Front half of a car charger's sealed mains module, 100,000 a year. Datum: centreline, base line, wall.

- Rear half: seam z 38, 142 mm wide, top y 211, V-shaped below; 2 mm seal cord in a 1.5 mm groove. 2.9 mm screws from behind at (0, 214.7), (0, 11.1), (±57, 214.7), (±74.7, 148), (±74.7, 78), (±45, 34).
- Cover's inside: centre z 102.5 at y 60, 81 at y 211; 63–67 at x ±71. Its screw, from below at z 50, pulls the module down.
- Socket: rim centre y 31, z 86.5, axis 45° up and back. Neck 56.4 mm, flat 21.2 mm off axis. Flange 15.5 mm behind the rim, carrying 3 mm foam.
- Control board: face z 73.6, holes (±25, 106), (±25, 166). Touch spring y 195, 5.3 mm high.
- Light guide: 3.4 × 61 mm, upright, y 157. Its flange, 8.4 × 67 mm, is welded to this shell's inside.
- Padlock: 5 mm shackle hole (−79, 222).

Radio passes through. IP54, −30 to +50 °C.

Radio and touch key must work through this shell, and mains lies behind it, so it is moulded in flame-retardant polycarbonate. The front wall is 2.5 mm thick and follows the cover's inside at 1 mm, which gives the electronics the most room.

**Seam.** A flat flange squeezes the 2 mm cord into its 1.5 mm groove, 25%. The ten screws run outside the cord, so none pierces the seal.

**Socket.** The shell ends in a face square to the socket's axis, with a hole 0.4 mm clear of the neck. Its inside stops 2 mm from the flange and squeezes the 3 mm foam by a third. The mould halves meet aslant in this hole, which saves a slide.

**Front.** Four bosses reach back to the control board. At the touch key a 13 mm pad fills the air gap to 0.2 mm, and a level seat inside meets the spring. A slot passes the light guide, with play; the weld of the guide's flange, all round the slot, keeps water out.

**Bottom.** A boss takes the cover's screw, which draws the module down. A side pin cores it. The padlock's eye is part of the flange.

The model, in CadQuery:

```python
"""Front shell."""

from math import atan2, cos, degrees, hypot, radians, sin, sqrt, tan
import cadquery as cq

WALL, DRAFT, ROOT_R = 2.5, 0.5, 0.8
PILOT = 2.4
BOSS = 7
WIDTH, HEIGHT, DEPTH = 193, 258, 106
CREST, NOSE, WING = cq.Vector(64, HEIGHT, 77), cq.Vector(16.5, 50, 106.5), cq.Vector(WIDTH / 2, 235, 52)
KEEL_Y, KEEL_ANGLE, KEEL_DRAFT, KEEL_R = -7.5, 33, 3.5, 46
BROW_R = 6.5
CHEEK_BLEND = [((10, 6, 110), 52), ((110, 73, 33), 19), ((260, 174, -82), 18)]  # place and radius at three points along the edge
LIGHT_Y = 157
KEY_Y = 195
COVER_SCREW = cq.Plane((0, 5.5, 50), (1, 0, 0), (0, -1, 0))  # its seat in the keel
TILT = 45
WELL = cq.Plane((0, 31, 86.5), (-1, 0, 0), (0, sin(radians(TILT)), -cos(radians(TILT))))
WELL_R = 26
WELL_FLAT = 19
WELL_WALL = 2.2
SNOUT_Z = 11
PLAY = 0.2
EYE_X = 79
EYE_Y = 222
EYE_W = 11
EYE_HOLE = 5
MODULE_W = 142
MODULE_TOP = 211
MODULE_TIP = -5.5
MODULE_GAP = 1
SEAM_Z = 38
RIM_W = 4
EAR_OUT, EAR_H = 3.7, 8
EAR_X, EAR_Y = MODULE_W / 2 + EAR_OUT, MODULE_TOP + EAR_OUT
EARS = [(0, EAR_Y, 0), (0, 11.1, 180)] + [(s * x, y, -s * turn) for s in (-1, 1) for x, y, turn in ((57, EAR_Y, 0), (EAR_X, 148, 90), (EAR_X, 78, 90), (45, 34, 135))]
SHELL_SCREWS = [cq.Location((x, y, 0), (0, 0, 1), turn) for x, y, turn in EARS]
CONTROL_Z = 72
CONTROL_T = 1.6
CONTROL_SCREWS = [(x, y) for x in (-25, 25) for y in (106, 166)]
GUIDE_W, GUIDE_L, GUIDE_Z = 3.4, 61, 75.6
KEY_SPRING_L, KEY_SEAT_D, KEY_PAD_D = 5.3, 9, 13  # the touch key's spring as fitted, 8 free
FRONT = cq.Plane((0, NOSE.y, NOSE.z), (1, 0, 0), cq.Vector(1, 0, 0).cross(CREST - NOSE))
FACET = cq.Plane(NOSE, normal=(WING - NOSE).cross(CREST - NOSE))
BROW = cq.Plane(WELL.origin, WELL.xDir, WELL.zDir * -1)
UNDERSIDES = [cq.Plane((0, KEEL_Y, 0), normal=(s * sin(radians(KEEL_ANGLE)), -cos(radians(KEEL_ANGLE)), tan(radians(KEEL_DRAFT)))) for s in (1, -1)]


def level(z):
    return cq.Workplane("XY", origin=(0, 0, z))


def cored_hole(d, depth, place):
    """A drafted pilot hole, up from the place."""
    slope = tan(radians(DRAFT))
    return cq.Solid.makeCone(d / 2 + 4 * slope, d / 2 - (depth - 4) * slope, depth, cq.Vector(*place), cq.Vector(0, 0, 1))


def ridge(a, b, inset, ends, reach=600):
    """All that lies inset behind two planes, which meet in a blend."""
    along = a.zDir.cross(b.zDir)
    from_a = b.zDir.cross(along) * (a.origin.dot(a.zDir) - inset)
    from_b = along.cross(a.zDir) * (b.origin.dot(b.zDir) - inset)
    position = (from_a + from_b) * (1 / along.Length**2)
    direction = along.normalized()
    half = a.zDir.getAngle(b.zDir) / 2
    sections = []
    for near, radius in ends:
        at = position + direction * (cq.Vector(*near) - position).dot(direction)
        r = radius - inset
        t = r * tan(half)
        sections.append(
            cq.Workplane(cq.Plane(at, a.zDir + b.zDir, direction))
            .moveTo(-reach, 0)
            .lineTo(-reach * sin(half), -reach * cos(half))
            .lineTo(-t * sin(half), -t * cos(half))
            .threePointArc((r - r / cos(half), 0), (-t * sin(half), t * cos(half)))
            .lineTo(-reach * sin(half), reach * cos(half))
            .close()
            .val()
        )
    return cq.Workplane(obj=cq.Solid.makeLoft(sections, True))


def keel(inset):
    return ridge(*UNDERSIDES, inset, [((0, 0, -40), KEEL_R), ((0, 0, 120), KEEL_R)])


def shield(inset):
    """The faceted form that cover and module share, inset from the cover's face."""
    return (
        ridge(FACET, UNDERSIDES[0], inset, CHEEK_BLEND)
        .intersect(keel(inset))
        .intersect(ridge(FRONT, BROW, inset, [((x, 0, 0), BROW_R) for x in (-WIDTH, WIDTH)]))
        .intersect(cq.Workplane("YZ").rect(2000, 2000).extrude(1000))
        .mirror("YZ", union=True)
    )


def dee(grow):
    """The well's outline, grown all round."""
    r, flat = WELL_R + grow, WELL_FLAT + grow
    return (
        cq.Sketch()
        .circle(r)
        .push([(0, flat + r)])
        .rect(4 * r, 2 * r, mode="s")
        .reset()
        .vertices(">Y")
        .fillet(max(2 + 2 * grow, 1))
        .reset()
    )


def module_outline(grow):
    half, top = MODULE_W / 2 + grow, MODULE_TOP + grow
    tip = MODULE_TIP - grow * sqrt(2)
    return (
        cq.Sketch()
        .polygon([(0, tip), (half, tip + half), (half, top), (-half, top), (-half, tip + half), (0, tip)])
        .vertices("not <Y")
        .fillet(10 + grow)
        .reset()
        .vertices("<Y")
        .fillet(49 + grow)
        .reset()
    )


def at_screws(body):
    """A copy of the body at each of the shell's screws."""
    return cq.Workplane(obj=cq.Compound.makeCompound([body.moved(place) for place in SHELL_SCREWS]))


def screw_ears():
    ear = level(SEAM_Z).center(0, -2).slot2D(4 + BOSS, BOSS, 90).extrude(EAR_H, taper=1)
    return at_screws(ear.val())


def hood(wall):
    """The front shell's outside, or its hollow."""
    behind_snout = cq.Workplane(WELL).workplane(offset=SNOUT_Z + wall).rect(1000, 1000).extrude(1000)
    return (
        level(SEAM_Z)
        .placeSketch(module_outline(-wall))
        .extrude(DEPTH - SEAM_Z, taper=1.5)
        .intersect(behind_snout)
        .intersect(shield(WALL + MODULE_GAP + wall))
        .edges()
        .filter(lambda edge: edge.BoundingBox().zmin > SEAM_Z + 1)
        .fillet(ROOT_R + WALL - wall)
    )


def cover_screw_pilot():
    r = PILOT / 2 - 0.04
    return cq.Solid.makeCone(r, r + 40 * tan(radians(DRAFT)), 40, COVER_SCREW.origin - COVER_SCREW.zDir * 10.2, COVER_SCREW.zDir)


seat = CONTROL_Z + CONTROL_T

rim = (
    level(SEAM_Z)
    .placeSketch(module_outline(RIM_W))
    .extrude(WALL)
    # the padlock's eye
    .union(
        level(SEAM_Z)
        .center(-EYE_X + 6, EYE_Y - 9)
        .slot2D(2 * hypot(6, 9) + EYE_W, EYE_W, degrees(atan2(-9, 6)))
        .extrude(WALL)
    )
    .cut(level(SEAM_Z).center(-EYE_X, EYE_Y).circle(EYE_HOLE / 2).extrude(WALL))
)
shell = hood(0).union(rim).union(screw_ears())

# the cover's screw draws this boss, and so the module, down on its stops
screw_boss = (
    level(SEAM_Z)
    .center(0, COVER_SCREW.origin.y + 11 / 2)
    .rect(BOSS + 0.2, 11)
    .extrude(COVER_SCREW.origin.z + BOSS / 2 - SEAM_Z, taper=1)
    .intersect(keel(WALL))
)
shell = shell.union(screw_boss).cut(cover_screw_pilot())

# a pad carries the touch key across to the cover
pad_face = FRONT.origin - FRONT.zDir * (WALL + PLAY)
pad_z = pad_face.z - (KEY_Y - pad_face.y) * FRONT.zDir.y / FRONT.zDir.z
key_pad = cq.Solid.makeCone(
    KEY_PAD_D / 2,
    KEY_PAD_D / 2 + MODULE_GAP * tan(radians(15)),
    MODULE_GAP,
    cq.Vector(0, KEY_Y, pad_z),
    FRONT.zDir * -1,
)
shell = shell.union(cq.Workplane(obj=key_pad))
shell = shell.cut(at_screws(cored_hole(PILOT, EAR_H, (0, 0, SEAM_Z))))

hollow = hood(WALL)
for x, y in CONTROL_SCREWS:  # bosses for the control board
    r = BOSS / 2 - 0.5
    boss = cq.Solid.makeCone(r, r + 25 * tan(radians(DRAFT)), 25, cq.Vector(x, y, seat), cq.Vector(0, 0, 1))
    hollow = hollow.cut(cq.Workplane(obj=boss).cut(cored_hole(PILOT, 25, (x, y, seat))))
# a level seat for the key's spring
key_seat = cq.Solid.makeCone(
    KEY_SEAT_D / 2,
    KEY_SEAT_D / 2 + WALL * tan(radians(1)),
    WALL,
    cq.Vector(0, KEY_Y, seat + KEY_SPRING_L),
    cq.Vector(0, 0, 1),
)
hollow = hollow.cut(key_seat)
shell = shell.cut(hollow)

well_opening = (
    cq.Workplane(WELL)
    .workplane(offset=SNOUT_Z - 0.2)
    .placeSketch(dee(WELL_WALL + 0.4))
    .extrude(WALL + 0.4)
)
guide_slot = (
    level(GUIDE_Z)
    .center(0, LIGHT_Y)
    .slot2D(GUIDE_L + 0.5, GUIDE_W + 0.5, 90)
    .extrude(25, taper=DRAFT)
)

result = shell.cut(well_opening).cut(guide_slot)
```
